- Job: one of twelve coils, each on its own tooth of a servo motor's stator. Four in series make a phase.
- Duty: 5.1 A lasting, 15.3 A for 3 s. The drive's voltage fixes 32 turns. Resistance at most 0.14 ohm at 20 °C.
- Datum: motor axis and middle of the stack, y along the tooth.
- Tooth: 5.6 mm wide, with 0.25 mm of film on each flank. Rounded saddles start 26.1 mm either side of the middle.
- Radial room: y = 23.2, where a slot wedge lies, to 33.75.
- Neighbours: the next teeth stand at 30 degrees and carry the same coil. The way in is a 2.8 mm slot opening, and a 2.3 mm needle must still pass between finished coils.
- Lengthwise room: 33.5 mm forward. Rearward 35.6 mm, to the floor of a plastic carrier, and 37 mm inside its window over each coil, which is 7.4 mm across the tooth, 5 mm along it and centred on y = 31.4.
- Both ends leave rearward, parallel to the axis, through funnels in the carrier's floor and then 1.2 mm holes in a board whose far face is at 38.6 mm.
- Quantity: 720,000 a year.

Enamelled copper wire of 0.9 mm is wound straight onto the tooth. It is 0.94 mm over the enamel, passes the board's holes, and carries 5.1 / 0.636 = 8 A/mm².

Eleven turns at 0.95 mm pitch fill the radial room. The rest lie in layers of nine, eight and four, each in the valleys of the one below. Fewer turns toward the outside follow the slot's taper and leave 2.85 mm between neighbouring coils for the needle.

A turn is two straight legs and two half circles, about 136 mm in all. Thirty-two turns make 4.3 m, or 0.12 ohm. The crossings from turn to turn are at the rear, where the layers are stepped up to pass each other and reach about 36 mm. Only the last layer passes 35.6 mm, inside the carrier's window. The front stays lower, at 32.6 mm. Both ends run on to 39 mm, 0.4 mm through the board, for soldering.

The model, in FreeCAD:

```python
"""Coil."""

import math
import FreeCAD as App
import Part
from FreeCAD import Vector

STACK_Z, STACK_L = 32, 50
TOOTH_W = 5.6
TOOTH_END = 34
LINER_T = 0.25
INSULATOR_T = 1.1
WIRE, ENAMEL, WIRE_PITCH = 0.9, 0.02, 0.95
LAYERS = [(0, 11, 1), (9.5, 9, -1), (3, 8, 1), (9.5, 4, -1)]  # first place along the tooth in pitches, turns, way
CROSSOVER_RISE = (0, 0.9, 1.2, 2.2, 2.3, 3.2, 3.5)  # of the rear end turns: the first layer, the step to the second, the second, and so on
RING_Z = 94
BOARD_T = 1.6
PIN_OUT = 0.4


def coil_legs():
    """The straight legs of the wire in the order wound, (x, y, z at the front, z at the rear), about the middle of the stack."""
    x0, y0 = TOOTH_W / 2 + LINER_T + WIRE_PITCH / 2, TOOTH_END - LINER_T - (LAYERS[0][1] - 0.5) * WIRE_PITCH
    turns = [(layer, first + way * k) for layer, (first, count, way) in enumerate(LAYERS) for k in range(count)]
    half, pin, nested = STACK_L / 2 + INSULATOR_T, RING_Z + BOARD_T + PIN_OUT - STACK_Z - STACK_L / 2, WIRE_PITCH * math.sqrt(3) / 2
    rear = [pin, *(half + CROSSOVER_RISE[a[0] + b[0]] for a, b in zip(turns, turns[1:])), pin]
    return [(side * (x0 + layer * nested), y0 + place * WIRE_PITCH, -half, rear[n + (side > 0)]) for n, (layer, place) in enumerate(turns) for side in (-1, 1)]


legs = coil_legs()
edges = []
for n, (x, y, front, rear) in enumerate(legs):
    start, end = (front, rear) if n % 2 else (rear, front)
    p = Vector(x, y, end)
    edges.append(Part.LineSegment(Vector(x, y, start), p).toShape())
    if n + 1 < len(legs):
        q = Vector(*legs[n + 1][:2], end)
        top = (p + q) * 0.5 + Vector(0, 0, math.copysign((q - p).Length / 2, end))
        edges.append(Part.Arc(p, top, q).toShape())
wire = Part.Wire(edges)

section = Part.Ellipse(Vector(*legs[0][:2], legs[0][3]), WIRE / 2 + ENAMEL, WIRE / 2 + ENAMEL)
result = wire.makePipeShell([Part.Wire([section.toShape()])], True, False)
Part.show(result)
```
